- Folding arm that carries one motor of a small quadcopter and hides its leads.
- Datum: the pivot's axis at the underside of the arm's root; x toward the motor, y toward the body, z up, in mm.
- Pivot post 5.4 across. A thrust ring below, radius 5.5 to 6.9, and a keeper above leave z −0.05 to 7.05.
- Swing 110°. Folded stop at x 11, y 3; open stop on the outer flank at x 5 to 8, y −7.
- A sprung nose on the body's side, 7 from the axis, with 40° flanks, must click in 0.8 deep at each end and press the open arm on its stop.
- Motor at (77.6, −2): base 15.6 across, seat at z 3, three M1.6 screws from below on an 11 circle, bell 18 across from z 5.8.
- Three 0.8 leads pass from motor to body beside the pivot.
- A strip 1 thick closes the arm from below, on four 1.4 x 4 tapping screws whose heads are sunk 1.4 deep. It carries the craft's leg under the motor.
- Loads: 1.1 N thrust; knocks of 10 N at the motor.
- 200,000 a year.

A knock of 10 N at 77.6 mm bends the root with 0.78 N m, while the leads need a hollow arm. I make it an ABS moulding: a channel open underneath, so the leads are laid in from below and one core forms the inside.

Walls are 1.1 mm, and 1.7 mm next to the eye, where the bending is greatest. Ribs run out from the hub there, and a bulkhead backs the inner flank where it meets the folded stop. The open stop has none behind it, because the leads pass there: the outer flank's 1.7 mm wall meets that push, held only by the arm's top. As drawn it is too weak. A 10 N knock presses it with 10 x 77.6 / 6.5 = 119 N, and the drafts let the stop touch its free lower edge first, 5.3 mm below the top. Spread over some 14 mm of wall, that is about 94 MPa, and ABS bears about 40. The stop must meet the edge of the 1.7 mm top instead: from x 4 to 9 that edge has to stay square and upright at y −7, with the flank below it set back 0.3 mm by a step in the mould's parting. On 3 x 1.7 mm the push is then 23 MPa.

The eye is 14 mm across and 7 mm high, with a 5.6 mm bore for 0.2 mm of play. Its two notches lie 114° apart, 4° more than the swing, so the sprung nose never quite settles in the open notch and keeps pressing the arm on its stop. A window in the eye's top lets the leads out.

The pod is 19.2 mm across, a little wider than the bell, with a recess 2.5 mm deep for the motor's base. Small bosses inside take the screws of a closing strip.

The model, in build123d:

```python
"""Front arm left."""

import functools
import math
from build123d import *

ARM_WALL = 1.1
DRAFT = 1.0
BORE_DRAFT = 0.6
SHELL_SCREW, SMALL_SCREW = 1.7, 1.4  # tapping screws for plastics
PILOT = {SHELL_SCREW: 1.3, SMALL_SCREW: 1.1}
BOSS = {SHELL_SCREW: 3.6, SMALL_SCREW: 3.1}
SMALL_SCREW_LENGTH = 4
POST_D = 5.4
EYE_R = 7
EYE_HIGH = 7
EYE_NECK = 50
PIVOT_PLAY = 0.2
HUB_D, EYE_RIM, ROOT_INNER, ROOT_WALL, ROOT_X = 8.1, 1.4, 3, 1.7, (3, 19)  # the walls are thicker next to the eye
DETENT_DEPTH = 0.8
DETENT_FLANK = 40
DETENT_LEAD = 4  # degrees by which the second notch lies beyond the open stop: the tab stays bent by 0.3 and presses the arm on it
LEAD_WINDOW = (122, 184)  # degrees round the eye at which the motor leads leave
FRONT_ARM = dict(outer=[(10, -EYE_R, 20), (23, -8, 40), (76, -6.3, 0)], inner=[(76, ROOT_INNER, 0)],
                 under=[(15, 0, 6), (23, -3.8, 4)], back=[(79, 4.4, 0), (22, 9.1, 8), (15, EYE_HIGH, 5)],
                 pod=(77.6, -2), low=-3.8, screws=[(29, -2.6), (56, -2.2)], lane=[(63, 0.6), (26, 0.6)], pod_screws=(76, 284), fold=110, stop=11)
POD_D, POD_HIGH, POD_RECESS, ARM_EDGE = 19.2, 9.3, 2.5, 1.2
ROOT_RIBS = [(-6, 18, 1.25), (-20, 8, -1), (30, 7.5, -1), (90, 7, -1)]  # angle, reach and lower edge
COVER_THICK = 1.0
WELL_DEEP = 1.4
POD_SCREW_R = 5.95
BASE_D = 15.6
MOTOR_PCD = 11
MOTOR_THREAD = 1.6


def slope(degrees):
    return math.tan(math.radians(degrees))


def polar(radius, degrees):
    return radius * math.cos(math.radians(degrees)), radius * math.sin(math.radians(degrees))


def outline(corners, z=0.0, inset=0.0):
    """A closed wire through anticlockwise corners (x, y, radius), moved inward by inset."""
    points, bends = [Vector(c[0], c[1], z) for c in corners], []
    for k, corner in enumerate(corners):
        a, b = (points[k] - points[k - 1]).normalized(), (points[(k + 1) % len(points)] - points[k]).normalized()
        turn = math.atan2(a.cross(b).Z, a.dot(b))
        inward = Vector(-a.Y - b.Y, a.X + b.X).normalized()
        tip = points[k] + inward * (inset / math.cos(turn / 2))
        radius = max(corner[2] - math.copysign(1, turn) * inset, 0.2) if corner[2] else 0
        reach = radius * abs(math.tan(turn / 2))
        bends.append((tip - a * reach, tip + inward * math.copysign(radius / math.cos(turn / 2) - radius, turn), tip + b * reach))
    edges = []
    for last, bend in zip(bends[-1:] + bends, bends):
        if (bend[0] - last[2]).length > 1e-4:
            edges.append(Edge.make_line(last[2], bend[0]))
        if (bend[2] - bend[0]).length > 1e-4:
            edges.append(Edge.make_three_point_arc(*bend))
    return Wire(edges)


def rect(x0, x1, y0, y1, radius=0.0):
    (x0, x1), (y0, y1) = sorted((x0, x1)), sorted((y0, y1))
    return [(x0, y0, radius), (x1, y0, radius), (x1, y1, radius), (x0, y1, radius)]


def around(x, y, wide, high, radius=0.0):
    return rect(x - wide / 2, x + wide / 2, y - high / 2, y + high / 2, radius)


def block(corners, z0, z1, inset=0.0, draft=DRAFT, at=Plane.XY):
    """A prism with that outline at z0, which narrows toward z1 by its draft."""
    if not draft:
        return at * Solid.extrude(Face(outline(corners, z0, inset)), (0, 0, z1 - z0))
    return at * Solid.make_loft([outline(corners, z0, inset), outline(corners, z1, inset + abs(z1 - z0) * slope(draft))], ruled=True)


def peg(x, y, d, z0, z1, draft=BORE_DRAFT, at=Plane.XY):
    """A pin or bore of diameter d at z0, which narrows toward z1 by its draft."""
    foot, high = Plane((x, y, z0), (1, 0, 0), (0, 0, z1 - z0)), abs(z1 - z0)
    return at * (Solid.make_cone(d / 2, d / 2 - high * slope(draft), high, foot) if draft else Solid.make_cylinder(d / 2, high, foot))


def turned(profile, x=0.0, y=0.0, at=Plane.XY):
    """A body of revolution about the upright through x, y, from its corners (radius, z)."""
    return at * (Pos(x, y) * Solid.revolve(Face(Wire.make_polygon([(r, 0, z) for r, z in profile])), 360, Axis.Z))


def sector(r0, r1, a0, a1, z0, z1):
    """Part of a ring about z, between two angles."""
    return Rot(0, 0, a0) * Solid.revolve(Face(Wire.make_polygon([(r0, 0, z0), (r1, 0, z0), (r1, 0, z1), (r0, 0, z1)])), a1 - a0, Axis.Z)


def across(corners, half=60.0):
    """A side view (x, z, radius) drawn out across y."""
    return block(corners, -half, half, draft=0, at=Plane.XZ)


def pilot(x, y, size, z0, z1, at=Plane.XY):
    """A tapping screw's cored hole from its mouth at z0 to z1, with a lead-in."""
    r, way = PILOT[size] / 2, math.copysign(1, z1 - z0)
    return turned([(0, z0), (r + 0.2, z0), (r + 0.03, z0 + way * 0.25), (r - 0.02, z1), (0, z1)], x, y, at)


def vee(depth, radius, wide):
    """The corners of the detent's nose or notch: its rounded tip lies that deep in the eye."""
    apex = EYE_R - depth - radius * (1 / math.cos(math.radians(DETENT_FLANK)) - 1)
    half = (wide - apex) / slope(DETENT_FLANK)
    return [(-half, wide, 0), (0, apex, radius), (half, wide, 0)]


def arm_plan(arm):
    """The arm seen from above: the eye, its two flanks, and a neck on the body's side."""
    neck = EYE_R * slope(EYE_NECK / 2)
    return [(-EYE_R, -EYE_R, EYE_R), *arm["outer"], *arm["inner"], (neck + (EYE_R - ROOT_INNER) / slope(EYE_NECK), ROOT_INNER, 4),
            (neck, EYE_R, EYE_R), (-EYE_R, EYE_R, EYE_R)]


def arm_flanks(arm, inset=0.0):
    return block(arm_plan(arm), -6, 12, inset - 6 * slope(DRAFT))


def root_flanks(arm, more=0.0):
    """The thickening of both flanks next to the eye, grown by so much."""
    return (arm_flanks(arm, 0.5) & across(rect(ROOT_X[0], ROOT_X[1] + more, -10, 15))).cut(arm_flanks(arm, ROOT_WALL + more))


def under_arm(arm, lift=0.0):
    """All that lies under the arm's underside, lifted by so much."""
    return block([(-40, -60, 0), (130, -60, 0), (130, arm["low"], 0), *arm["under"][::-1], (-40, 0, 0)], -60, 60, -lift, 0, Plane.XZ)


def under_back(arm, depth=0.0):
    """All that lies under the arm's back, that deep."""
    return block([(-20, -20, 0), (arm["back"][0][0], -20, 0), *arm["back"], (-20, EYE_HIGH, 0)], -30, 30, depth, 0, Plane.XZ)


def cover_screws(arm):
    return arm["screws"] + [(arm["pod"][0] + x, arm["pod"][1] + y) for x, y in (polar(POD_SCREW_R, a) for a in arm["pod_screws"])]


def motor_holes(x=0.0, y=0.0):
    return [(x + u, y + v) for u, v in (polar(MOTOR_PCD / 2, a) for a in (0, 120, 240))]


def arm_shell(arm):
    """A channel that is open underneath, from the eye to the motor's pod."""
    (x, y), low = arm["pod"], arm["low"]
    seat, boss_end, notches = low + POD_HIGH - POD_RECESS, low + WELL_DEEP + COVER_THICK, (0, arm["fold"] + DETENT_LEAD)
    with BuildPart() as room:
        add(arm_flanks(arm, ARM_WALL))
        add(under_back(arm, ARM_WALL), mode=Mode.INTERSECT)
        # The root's thicker walls, and ribs from the hub that carry the arm's bending
        add([root_flanks(arm), across(rect(-EYE_R, ROOT_X[1] - 2, EYE_HIGH - ROOT_WALL, 12))], mode=Mode.SUBTRACT)
        add([Rot(0, 0, a) * block(rect(0, reach, -0.7, 0.7), EYE_HIGH + 0.5, z) for a, reach, z in ROOT_RIBS], mode=Mode.SUBTRACT)
        add([peg(x, y, POD_D - 0.5, seat - ARM_WALL, seat + 8, 0), peg(0, 0, HUB_D + 0.1, EYE_HIGH, -6.5)], mode=Mode.SUBTRACT)
        add(peg(x, y, POD_D - 2 * ARM_WALL, low - 0.5, seat - ARM_WALL, DRAFT))
        add([peg(*polar(EYE_R - 0.3, 90 + a), 3.0, EYE_HIGH, -6.5) for a in notches], mode=Mode.SUBTRACT)  # backs the detent's notches
        # A bulkhead backs the flank where it meets its stop; the leads pass under its shallow end
        for y0, z, half in ((-1.2, COVER_THICK + 0.15, 0.85), (-EYE_R, 4.5, 0.8)):
            add(block(rect(arm["stop"] - half, arm["stop"] + half, y0, ROOT_INNER), EYE_HIGH, z), mode=Mode.SUBTRACT)
        add([peg(u, v, BOSS[SMALL_SCREW] + 0.15, 10, boss_end) for u, v in cover_screws(arm)], mode=Mode.SUBTRACT)
    with BuildPart() as shell:
        add(arm_flanks(arm))
        add(under_back(arm), mode=Mode.INTERSECT)
        back = [f for f in shell.faces() if f.normal_at().Z > 0.7]
        rim = [e for f in back for e in f.edges() if sum(e in g.edges() for g in back) == 1 and e.center().X < arm["outer"][-1][0] - 1]
        fillet(rim, ARM_EDGE)
        add(under_arm(arm), mode=Mode.SUBTRACT)
        add(peg(x, y, POD_D, low, low + POD_HIGH, DRAFT))
        add(room.part, mode=Mode.SUBTRACT)
        # The motor's seat with its screw holes, room for the shaft's clip, and the slot for its leads
        add(peg(x, y, BASE_D + 0.5, low + POD_HIGH, seat, DRAFT), mode=Mode.SUBTRACT)
        add([peg(u, v, MOTOR_THREAD + 0.2, seat - ARM_WALL - 0.1, seat, 0) for u, v in motor_holes(x, y)], mode=Mode.SUBTRACT)
        add([peg(x, y, 5, seat - ARM_WALL - 0.1, seat, 0), block(around(x - 5.8, y, 3, 4, 0.8), seat - ARM_WALL - 0.1, seat, draft=0)], mode=Mode.SUBTRACT)
        add([pilot(u, v, SMALL_SCREW, boss_end, low + WELL_DEEP + SMALL_SCREW_LENGTH + 0.6) for u, v in cover_screws(arm)], mode=Mode.SUBTRACT)
        # The eye: its bore, a detent notch for each end of the swing, and the window for the leads
        r = (POST_D + PIVOT_PLAY) / 2
        add(turned([(0, -1), (r + 0.2, -1), (r + 0.2, 0), (r, 0.3), (r - EYE_HIGH * slope(BORE_DRAFT), EYE_HIGH), (0, EYE_HIGH)]), mode=Mode.SUBTRACT)
        notch = block(vee(DETENT_DEPTH + 0.03, 0.55, EYE_R + 1), -1, EYE_HIGH + 1, slope(BORE_DRAFT), -BORE_DRAFT)
        add([Rot(0, 0, a) * notch for a in notches], mode=Mode.SUBTRACT)
        add(sector(HUB_D / 2 + 0.1, EYE_R - EYE_RIM, *LEAD_WINDOW, EYE_HIGH - 2, EYE_HIGH + 1), mode=Mode.SUBTRACT)
    return shell.part


@functools.cache
def make_front_arm_left():
    return arm_shell(FRONT_ARM)


result = make_front_arm_left()
```
